Design the piece that hangs a small motor under the top of a bench stirrer. Take the motor axis as centre and the motor's mounting face as z 0, up positive.

The motor is 35 mm across and weighs 75 g. Its face has a centring boss 6.2 mm across and 1.5 mm high, and two M2.5 threads 17 mm apart on the x axis. The screws are M2.5 × 4 on 0.4 mm lock washers.

Above, the housing offers two 6 mm posts at y ±32, piloted for 2.9 mm tapping screws, and a ring of 52.2 mm inner and 54.2 mm outer diameter. Posts and ring all end at z 1. A magnet rotor turns inside the ring, its underside at z 5.1 and its 5.5 mm hub down to z 2.5; loose wires must not reach it from below.

The drive torque is 8 N mm, and a jammed motor gives off 1.5 W. Dry indoor air, occasional splashes. 30,000 a year.

The motor face and the ring's end are 1 mm apart, so a flat 1 mm sheet fills the space exactly and needs no bends. Galvanised steel is stiff, spreads the motor's heat and stands the odd splash. One stroke of a compound die pierces and blanks it, so the holes stay true to each other.

The plate is 56 × 76 mm with 20 mm corner radii. Its width reaches 0.9 mm past the ring on each side, which closes the rotor's chamber. Its length leaves 4.3 mm of metal beyond the post holes.

A 6.3 mm centre hole locates the motor on its 6.2 mm boss. The 2.8 mm and 3.4 mm holes only clear their screws. With the plate and washer under the head, 2.6 mm of each M2.5 screw enters the motor.

CAD program (OpenSCAD, mm):

```openscad
// Bracket.

$fn = 96;

screw_hole = 3.4;
motor_boss = 6.2;
motor_pitch = 17;
bracket_t = 1;
bracket_w = 56;
bracket_l = 76;
bracket_corner = 20;
centre_hole = motor_boss + 0.1;
motor_hole = 2.8;
post_pitch = 64;

module rounded_rectangle(w, l, r) {
    offset(r = r)
        square([w - 2 * r, l - 2 * r], center = true);
}

module bracket() {
    linear_extrude(height = bracket_t)
        difference() {
            rounded_rectangle(bracket_w, bracket_l, bracket_corner);
            circle(d = centre_hole);
            for (x = [-1, 1] * motor_pitch / 2)
                translate([x, 0])
                    circle(d = motor_hole);
            for (y = [-1, 1] * post_pitch / 2)
                translate([0, y])
                    circle(d = screw_hole);
        }
}

bracket();
```
